The tilt drive of a welding positioner sits on a welded bracket. A side plate, 10 mm thick and 212 high, lies flat on the machine's upright. A back plate, 15 thick and equally high, stands square across its rear end. Stiffen the outer corner between them.

Datum: the line where the side plate's outer face meets the back plate's front face, at the lower edges. From there the back plate runs 57 mm outward and the side plate 210 forward.

Gear forces bend the corner about that vertical line with 0.95 kN m in normal use, and 1.2 kN m if someone forces the handwheel against the end stop. Two M12 screws with 24 mm washers sit in the side plate, 40 mm forward, at heights 44 and 155. A key must reach them from outside. Indoor workshop; 100 a year.

On its own the side plate would see 1.2 kN m / (212 × 10² / 6 mm³) = 340 MPa, close to yield even in S355. It needs depth at the corner, not more thickness.

The rib is a flat triangle lying level across the corner, 57 mm along the back plate, 90 along the side plate and 8 thick. It makes the section 67 mm deep at the corner. If the whole plate acts with it, its outer edge sees about 120 MPa there. The bending stays as great up to the screws, 40 mm forward, where the rib is down to 36 mm and the section modulus to 4850 mm³. There the edge sees 1.2 kN m / 4850 mm³, about 250 MPa, still under the 355 MPa yield of S355. The rib tapers forward because the moment is passed to the upright through the side plate's screws.

There are 87 mm between the two washers, so an 8 mm plate fits between them and leaves both screws open to a key. Both tips end in a 6 mm blunt edge, since a sharp point would burn away in the weld. It is laser-cut from S355 plate and welded along both legs.

CAD program (CadQuery, mm):

```python
"""Bracket rib. The origin is on its underside, 104 mm above the datum; X points outward and Y to the rear."""

import cadquery as cq

POST_W = 50
POST_X = 470
SIDE_T = 12
GUSSET_TIP = 6
UPRIGHT_OUT = POST_X + POST_W / 2 + SIDE_T
RIB_T = 8
BRACKET_T = 10
BRACKET_OUT = 574
BRACKET_RIB_LEN = 90
BRACKET_RIB = BRACKET_OUT - UPRIGHT_OUT - BRACKET_T


rib = (
    cq.Workplane("XY")
    .polyline([
        (0, 0),
        (BRACKET_RIB, 0),
        (BRACKET_RIB, -GUSSET_TIP),
        (GUSSET_TIP, -BRACKET_RIB_LEN),
        (0, -BRACKET_RIB_LEN),
    ])
    .close()
    .extrude(RIB_T)
)

result = rib
```
